A plastic outlet box sits on the flat top of a servo motor, where the power lead enters. This part seals its rim against dust and water jets. Datum: centre of the box, x across, y rearward; mm.

- Box: 21 square, corners R1.5, walls 1.5. Solid bosses fill its rear corners beyond x ±4.7, y 4.7.
- Two feet, Ø3.9, at (±8.3, 8.3), with the only two screws, M2, through them.
- Two stops, Ø1.3, at (±8, −8.1). Feet and stops hold the gap at 0.8.
- Inside stands a lead clamp, 17.5×5.8, centred at y −4.5, with R2.5 corners.
- Behind the clamp, the lead's cores pass down through an opening in the motor's top, 10 wide, from y −0.5 to 6.
- The lead enters through a doorway in the middle of the front wall, 9.5 wide at its foot. A rubber grommet fills it and bears on this part, level with the rim.
- A joint between two motor parts crosses the top at y 6.
- Yearly need: 50,000.

Only two M2 screws hold the box, both at the rear, so a firm rubber sheet would lift its front. Closed-cell foam seals at a far lower force and follows the small step at the joint beneath it.

The sheet is 1.2 mm thick and is squeezed to 0.8 mm, a third of its height. It is cut flat on a steel-rule die.

The strip is 1.6 mm wide, about the width of the box's wall, and 3.6 mm across the rear. At the rear it turns inward and passes inside the two feet with 0.2 mm to spare, under the solid bosses, so the screw holes lie outside the sealed room. The window is 17.8 mm wide, which leaves 0.15 mm on each side of the clamp. The stops also stand inside the window, 0.15 mm from the foam's front edge.

The model, in build123d:

```python
"""Power gasket."""

from build123d import *

BLOCK_SIDE = 21
BLOCK_R = 1.5
BLOCK_SCREW = 8.3
FOAM_T = 1.2
FOAM_W = 1.6


def rounded_polygon(corners):
    with BuildSketch() as shape:
        Polygon(*[c[:2] for c in corners], align=None)
        for x, y, radius in corners:
            if radius:
                fillet(shape.vertices().sort_by_distance((x, y, 0))[0], radius)
    return shape.sketch


FOOT_D = 3.9


def power_gasket_outline():
    """Corners (x, y, radius); it is cut back round the outlet's feet."""
    half, cut = BLOCK_SIDE / 2, BLOCK_SCREW - FOOT_D / 2 - 0.2
    side = [(half, -half, BLOCK_R), (half, cut, 0.5), (cut, cut, 2), (cut, half, 0.5)]
    return side + [(-x, y, r) for x, y, r in side[::-1]]


def power_gasket_window():
    """Corners (x, y, radius), round the clamp, the stops and the cores"""
    half, rear = BLOCK_SIDE / 2 - FOAM_W, BLOCK_SCREW - FOOT_D / 2 - 0.2 - FOAM_W
    side = [(half, -half, 0.6), (half, rear, 1), (rear, rear, 1.5), (rear, half - 2, 0.6)]
    return side + [(-x, y, r) for x, y, r in side[::-1]]


with BuildPart() as gasket:
    with BuildSketch():
        add(rounded_polygon(power_gasket_outline()))
        add(rounded_polygon(power_gasket_window()), mode=Mode.SUBTRACT)
    extrude(amount=FOAM_T)

result = gasket.part
```
